A 50 kg benchtop pipetting machine, carried by two people, needs a floor that joins its side frames and catches spills. Datum: middle of the floor's underside; x right, y rearward, in mm.
- Side frames: faces 614 apart, 450 deep. In each, M5 screws reach 13 into the floor at y = ±60 and ±180, and 5 mm dowels reach 12 in at y = ±120, all 9 up.
- Feet: M6 studs, 8 long, at (±289, ±206).
- Cover sill: seat 18 up, x = 248 to 258, y = ±195; M3 screws at (253, ±135).
- Polished plate, 132 x 164, at (124, -110), with M3 screws at ±38, ±66 from its centre; deck rest, 29 x 36, at (-45, -50), with M3 screws at ±7 in x. Both seat 14 up.
- A deck slides 29 up.
- Keep a 300 mL spill left of x = 246.
- At most 12 kg; wiped with 70% ethanol.
- 150 a year.

The floor has to be structure and spill tray at once, within 12 kg. I mill it from one 6061 plate, 614 x 450 x 18 mm, so the tray has no seam to leak. It weighs about 4.05 dm³ x 2.7 = 10.9 kg; in steel it would be 32 kg.

The tray is 537.5 x 430 mm and 4 mm deep. A 300 mL spill stands 300,000 / (537.5 x 430 - 132 x 164) = 1.4 mm deep round the polished plate, which leaves margin for a bench that is not level. The tray ends at x = 240.5 mm, and the full-height land beyond it carries the sill. Its 12 mm corners suit a large cutter and a cloth.

Every hole is blind. The foot holes are drawn 12 mm deep with flat bottoms, which leaves 2 mm under the tray. A drill's point would add 1.5 mm and leave only 0.5 mm, so they must be drilled just 10.5 mm deep at full width: the point then ends 2 mm under the tray, and the 8 mm studs keep 2.5 mm of room. The M5 threads in the ends pass 2.5 mm below its floor. The dowel holes are reamed 0.02 mm over size, so the frames locate closely yet can be fitted by hand.

Anodising protects the surface from wiping with ethanol.

The part in CadQuery (millimetres):

```python
"""Base. z = 0 is the bench, 13 mm below the floor's underside."""

import cadquery as cq

UP = (0, 0, 1)
DOWN = (0, 0, -1)
RIGHT = (1, 0, 0)
BACK = (0, 1, 0)
BOTH = (-1, 1)
PITCH = {3: 0.5, 4: 0.7, 5: 0.8, 6: 1}  # ISO metric coarse
SLIP = 0.02
HALF_W, HALF_D, FRAME_T = 307, 225, 18
FOOT_H, FOOT_STUD, TRAY_Z, BASE_TOP = 13, (6, 8), 27, 31
BASE_ROUND = 4
MIRROR_AT, REST_AT = (124, -110, TRAY_Z), (-45, -50, TRAY_Z)
HOUSING_X = 246.5


def bore(body, d, depth, plane, grid):
    """Holes down from the plane, on a grid (x pitch, y pitch, x count, y count) about its origin."""
    return body.copyWorkplane(cq.Workplane(plane)).rarray(*grid).hole(d, depth)


def tap_for(body, d, length, plane, grid):
    """Tapped holes: blind, with room under the tip."""
    depth = length + 2 * PITCH[d]
    body = bore(body, d, depth, plane, grid)
    return bore(body, d - PITCH[d], depth + 2 * PITCH[d], plane, grid)


base = (
    cq.Workplane("XY", origin=(0, 0, FOOT_H))
    .rect(2 * HALF_W, 2 * HALF_D)
    .extrude(BASE_TOP - FOOT_H)
    .edges("|X and >Z")
    .fillet(BASE_ROUND)
)

# spill tray
tray_x = (10 - HALF_W, HOUSING_X - 6)
tray = (
    cq.Workplane("XY", origin=(sum(tray_x) / 2, 0, TRAY_Z))
    .rect(tray_x[1] - tray_x[0], 2 * (HALF_D - 10))
    .extrude(BASE_TOP - TRAY_Z)
    .edges("|Z")
    .fillet(12)
)
base = base.cut(tray)

# feet
base = tap_for(base, *FOOT_STUD, cq.Plane((0, 0, FOOT_H), RIGHT, DOWN), (2 * 289, 2 * 206, 2, 2))

# frame screws and dowels, from both ends
for s in BOTH:
    base = tap_for(base, 5, 25, cq.Plane((s * (HALF_W + 12), 0, 22), BACK, (s, 0, 0)), (120, 1, 4, 1))
    base = bore(base, 5 + SLIP, 30 + 1, cq.Plane((s * (HALF_W + FRAME_T), 0, 22), BACK, (s, 0, 0)), (240, 1, 2, 1))

# sill, mirror and rest screws
base = tap_for(base, 3, 12, cq.Plane((HOUSING_X + 6.5, 0, BASE_TOP + 5.5), RIGHT, UP), (1, 270, 1, 2))
base = tap_for(base, 3, 8, cq.Plane((MIRROR_AT[0], MIRROR_AT[1], TRAY_Z + 3), RIGHT, UP), (2 * 38, 2 * 66, 2, 2))
base = tap_for(base, 3, 12, cq.Plane((REST_AT[0], REST_AT[1], TRAY_Z + 7), RIGHT, UP), (2 * 7, 1, 2, 1))

result = base
```
